Datum: the pivot, a 9.94 mm stud with 8.4 mm between shoulder and clip; x to the right, y up.

- Holds back a charged closing spring by stopping an 18 mm roller, centred at (−52, 0), which pushes to the right with 290 N. If the charging motor runs on, it may reach 2.4 kN. The roller is 8 mm long and begins 1 mm in front of the stud's shoulder.
- To release, the latch turns clockwise and lets the roller pass beneath. It must let go with little force.
- A 6 mm release pin pushes right from (−8, 29).
- A solenoid's rod pushes left at y = −28, from 2 mm off a face at x = 5.
- A 6 mm stop post stands at (−8, 19).
- A return spring of 1 mm wire pulls left at (−1.5, 39), in the middle of the latch's thickness.
- 10,000 operations, −40 °C, greased; 1,200 a year.

If the roller's thrust passes through the pivot, it neither opens nor jams the latch, and only friction and the light return spring resist release. So the latch is a prop: an arm 43 mm long whose end is an arc about the pivot. At any angle the roller meets the same radius, and the spring is not pushed back as the latch lifts.

A 10 mm wide bar crosses the hub. Its upper arm meets stop post and release pin, its lower one the solenoid. The return spring's loop lies round a 3 mm pin in a 2 mm saw cut, so it pulls in the middle plane and doesn't tilt the latch.

The plate is 8 mm thick. The roller bears on 7.2 mm of that. Line contact under 290 N gives about 450 N/mm², and some 1,300 if the motor runs on. That calls for a hard skin: 42CrMo4, nitrided. It is laser-cut and reamed, and the end is milled about the pivot, located by a second hole in the lower arm.

CAD program (FreeCAD, mm):

```python
"""Close latch. A prop for the roller, its end curved about the pivot. The release pin pushes the upper arm, the solenoid the lower."""

import math
import FreeCAD as App
import Part
from FreeCAD import Vector


def polar(radius, angle, about=(0, 0)):
    return (about[0] + radius * math.cos(math.radians(angle)), about[1] + radius * math.sin(math.radians(angle)))


def heading(a, b):
    return math.degrees(math.atan2(b[1] - a[1], b[0] - a[0]))


PIN_D = 10
EYE_R = 11
HOOK_HOLE_D = 3
LATCH_T = 8
ARM_W = 10
PROP_L = 43
LATCH_EAR, LATCH_HEEL = (-1.5, 39), (0, -28)
FORK_W, FORK_DEPTH, FORK_SAW_D = 2, 5.5, 40  # the saw cut's width, its depth beyond the pin, and the saw's diameter


def inner_corners(shape):
    """Where the outline turns into the metal."""
    # the upright edges on the rim of the eye, where the arms and the prop meet it
    return [
        e for e in shape.Edges
        if e.BoundBox.ZLength > LATCH_T / 2
        and abs(math.hypot(e.CenterOfMass.x, e.CenterOfMass.y) - EYE_R) < 0.001
    ]


def outline(*corners):
    """A face through the corners."""
    points = [Vector(x, y, 0) for x, y in corners]
    return Part.Face(Part.makePolygon(points + points[:1]))


def hull(*discs):
    """The outline that a band takes round discs (centre, radius), listed anticlockwise."""
    touches = []
    for (a, ra), (b, rb) in zip(discs, [*discs[1:], discs[0]]):
        out = heading(a, b) - math.degrees(math.acos((ra - rb) / math.dist(a, b)))
        touches.append((a, ra, b, rb, out))
    edges = []
    for (a, ra, b, rb, out), following in zip(touches, [*touches[1:], touches[0]]):
        sweep = (following[4] - out) % 360
        start = Vector(*polar(ra, out, a), 0)
        end, middle, leave = [Vector(*polar(rb, out + turn, b), 0) for turn in (0, sweep / 2, sweep)]
        edges.append(Part.LineSegment(start, end).toShape())
        edges.append(Part.Arc(end, middle, leave).toShape())
    return Part.Face(Part.Wire(edges))


def fork(pin, angle, thickness):
    """The saw cut in the middle of a latch, open toward angle, in which its spring's loop lies round a pin."""
    x, y = polar(FORK_SAW_D / 2 - FORK_DEPTH, angle, pin)
    return Part.makeCylinder(FORK_SAW_D / 2, FORK_W, Vector(x, y, (thickness - FORK_W) / 2))


up = Vector(0, 0, LATCH_T)

prop = outline((0, -6), (0, 8), (-PROP_L - 1, 5), (-PROP_L - 1, -3)).extrude(up)
prop = prop.common(Part.makeCylinder(PROP_L, LATCH_T))
# the cylinder's seam is turned into the upper arm
eye = Part.makeCylinder(EYE_R, LATCH_T).rotated(Vector(0, 0, 0), Vector(0, 0, 1), 90)
arms = hull((LATCH_HEEL, ARM_W / 2), ((0, LATCH_EAR[1]), ARM_W / 2)).extrude(up)

latch = eye.multiFuse([prop, arms]).removeSplitter()
latch = latch.makeFillet(3, inner_corners(latch))

latch = latch.cut(Part.makeCylinder(PIN_D / 2, LATCH_T))
for x, y in (LATCH_EAR, LATCH_HEEL):  # the heel's hole is for the milling fixture
    latch = latch.cut(Part.makeCylinder(HOOK_HOLE_D / 2, LATCH_T, Vector(x, y, 0)))
latch = latch.cut(fork(LATCH_EAR, 90, LATCH_T))

result = latch
Part.show(result)
```
